In a sealed lead-acid cell, something must keep each positive plate apart from the negatives on both sides, hold the acid, and press on the plates so that their paste stays put. The positive plate is 161 mm wide and 228 high, 1.85 mm thick at the foot and 2.5 at the top. The gap to the negative is 2.0 mm on each face, all the way up. The plate's foot is 3 mm above the cell's floor, the cell is 166 mm wide there, and a lead strap passes 5 mm above the plate's top. Oxygen has to cross from positive to negative. The yearly need is 3.6 million.

Glass microfibre mat with 94% pores does all four jobs: it insulates, soaks up acid, lets oxygen through and springs back.

Its free thickness is 2.85 mm. Pressed into the 2.0 mm gap it gives up 30%, and that squeeze is what holds the paste.

One sheet folded under the plate replaces two loose ones. It can't slip sideways from one face only, and the fold closes the foot, where shed paste would otherwise bridge to a negative. The fold also fills the 3 mm under the plate.

The mat stands 2 mm past the plate at both sides and at the top. That makes it 165 mm wide, which still enters the 166 mm cell, and leaves 3 mm below the strap. It is folded over a blade as thick as the plate's foot, then trimmed.

CAD program (CadQuery, mm):

```python
"""Mat. Folded under a positive plate. Drawn at its free thickness: the stack squeezes it by 30%.

Drawn lying down: the plate's foot is at y = 0, its top toward +Y, and its thickness along Z.
"""

import cadquery as cq

PLATE_W = 161
PLATE_H = 228
POSITIVE_PASTE = 1.85  # the plate's thickness at its foot, which stands in the fold
MAT_T, MAT_LAP = 2.85, 2

inner = POSITIVE_PASTE / 2
outer = inner + MAT_T
top = PLATE_H + MAT_LAP

mat = (
    cq.Workplane("YZ")
    .moveTo(top, outer)
    .lineTo(0, outer)
    .threePointArc((-outer, 0), (0, -outer))
    .lineTo(top, -outer)
    .lineTo(top, -inner)
    .lineTo(0, -inner)
    .threePointArc((-inner, 0), (0, inner))
    .lineTo(top, inner)
    .close()
    .extrude(PLATE_W / 2 + MAT_LAP, both=True)
)

result = mat
```
